This part tops the box in which a lifting mast slides. From the mast's centre, x sideways and y back: the mast is 160 mm square, with a rail 250 mm wide at y 80 to 105. A 75 mm lift cylinder at y = -160 is passed up from below; its fittings reach y = -215 and x = 50. Arch legs at x = ±(90 to 140), y = -160, bring 28 kN down. Below are posts, 100 × 150 mm, centred at (±180, -145), side walls out to x = ±230 and a back wall to y = 205. Roller brackets take M16 × 40 screws through 20 mm feet at x = ±195, y = 20.5, 68.5, 116.5 and 164.5, and push sideways with 20 kN. A tube clamp needs two M6 threads in the front edge, at x = 187 and 213. Three a year.

One plate has to let mast, rail and cylinder through and still hold the arch, the brackets and a tube clamp, so its opening is stepped to follow the first three closely.

- Round the mast it is 180 mm wide, 10 mm clear a side.
- For the rail it widens to 260 mm, 5 mm clear a side.
- For the cylinder a bay 110 mm wide runs forward to y = -220, 5 mm past the fitting that must pass.

The plate is 20 mm thick. The bracket screws have 20 mm left below their feet, so they thread through its full thickness without nuts inside the box. Each arch leg brings 14 kN and overlaps a post by 10 mm, so the plate hardly bends there.

It measures 520 × 450 mm and overhangs the side walls by 30 mm. Two 20 mm holes vent the posts. S355, laser-cut, with the holes made in a jig and threaded.

CAD program (build123d, mm):

```python
"""Guide roof."""

import math
from build123d import *

X, Y, Z = Vector(1, 0, 0), Vector(0, 1, 0), Vector(0, 0, 1)
UNDER = (Align.CENTER, Align.CENTER, Align.MAX)
SIDES = (-1, 1)
GUIDE_PLATE = 20
GUIDE_HALF = 230
GUIDE_FRONT = -245
GUIDE_BACK = 205
GUIDE_EAVE = 30
POST_TUBE, POST_Y = (100, 150, 5, 10), -145
MAST_TUBE = (160, 160, 8, 16)
MAST_HALF = MAST_TUBE[0] / 2
RAIL_WIDE = 250
RAIL_THICK = 25
RAIL_Y = MAST_HALF + RAIL_THICK / 2
BRACKET_SCREW_X = 195
BRACKET_SCREW_PITCH = 48
BRACKET_SCREW_COUNT = 4
BRACKET_SCREWS = [(BRACKET_SCREW_X, (k - (BRACKET_SCREW_COUNT - 1) / 2) * BRACKET_SCREW_PITCH) for k in range(BRACKET_SCREW_COUNT)]
ROD_TUBE_X = 200
TUBE_CLAMP_BOLT = 13


def at(x, y, z, up=Z, along=None):
    """A place: origin, the way of the piece's z and of its x."""
    return Plane((x, y, z), x_dir=(Y if abs(up.X) > 0.9 else X) if along is None else along, z_dir=up).location


def outline(*corners):
    """A face, counter-clockwise. A corner is (x, y) or (x, y, fillet radius); with any fourth item, the edge wraps round that centre at the radius."""
    points, wraps = [Vector(*c[:2]) for c in corners], [c[2] if len(c) > 3 else 0 for c in corners]
    sides, turns = [], []
    for a, b, ra, rb in zip(points, points[1:] + points[:1], wraps, wraps[1:] + wraps[:1]):
        run = (b - a).normalized().rotate(Axis.Z, -math.degrees(math.asin((rb - ra) / (b - a).length)))
        sides.append((a + run.cross(Z) * ra, b + run.cross(Z) * rb, run))
    for corner, point, before, after in zip(corners, points, sides[-1:] + sides[:-1], sides):
        back = corner[2] * math.tan(math.radians(before[2].get_angle(after[2])) / 2) if len(corner) == 3 else 0
        turns.append((before[1] - before[2] * back, before[2], after[0] + after[2] * back))
    edges = []
    for (start, run, end), following in zip(turns, turns[1:] + turns[:1]):
        if (end - start).length > 1e-6:
            edges.append(Edge.make_tangent_arc(start, run, end))
        edges.append(Edge.make_line(end, following[0]))
    return Face(Wire(edges))


def oblong(x0, x1, y0, y1, r=0):
    return outline((x0, y0, r), (x1, y0, r), (x1, y1, r), (x0, y1, r))


def holes(d, *centres):
    with Locations(*centres):
        Hole(d / 2)


def pocket(d, deep, *places):
    with Locations(*places):
        Cylinder(d / 2, deep, align=UNDER, mode=Mode.SUBTRACT)


def tapped(d, pitch, deep, *places):
    """Blind threads, over a core hole that is three pitches deeper."""
    pocket(d, deep, *places)
    pocket(round(d - pitch + 0.01, 1), deep + 3 * pitch, *places)


half = GUIDE_HALF + GUIDE_EAVE

side, rail = MAST_HALF + 10, RAIL_WIDE / 2 + 5
with BuildPart() as part:
    extrude(oblong(-half, half, GUIDE_FRONT, GUIDE_BACK, 8), GUIDE_PLATE)
    extrude(outline((-55, -220, 15), (55, -220, 15), (55, -side - 12, 8), (side, -side - 12, 8), (side, MAST_HALF - 10, 8), (rail, MAST_HALF - 10, 8), (rail, RAIL_Y + 22, 8),
                    (-rail, RAIL_Y + 22, 8), (-rail, MAST_HALF - 10, 8), (-side, MAST_HALF - 10, 8), (-side, -side - 12, 8), (-55, -side - 12, 8)), GUIDE_PLATE, mode=Mode.SUBTRACT)
    holes(20, *[(s * (GUIDE_HALF - POST_TUBE[0] / 2), POST_Y + 40) for s in SIDES])  # vent the posts
    holes(16, *[(s * x, RAIL_Y + y) for s in SIDES for x, y in BRACKET_SCREWS])
    tapped(6, 1, 13, *[at(ROD_TUBE_X + s * TUBE_CLAMP_BOLT, GUIDE_FRONT, GUIDE_PLATE / 2, -Y) for s in SIDES])

result = part.part
```
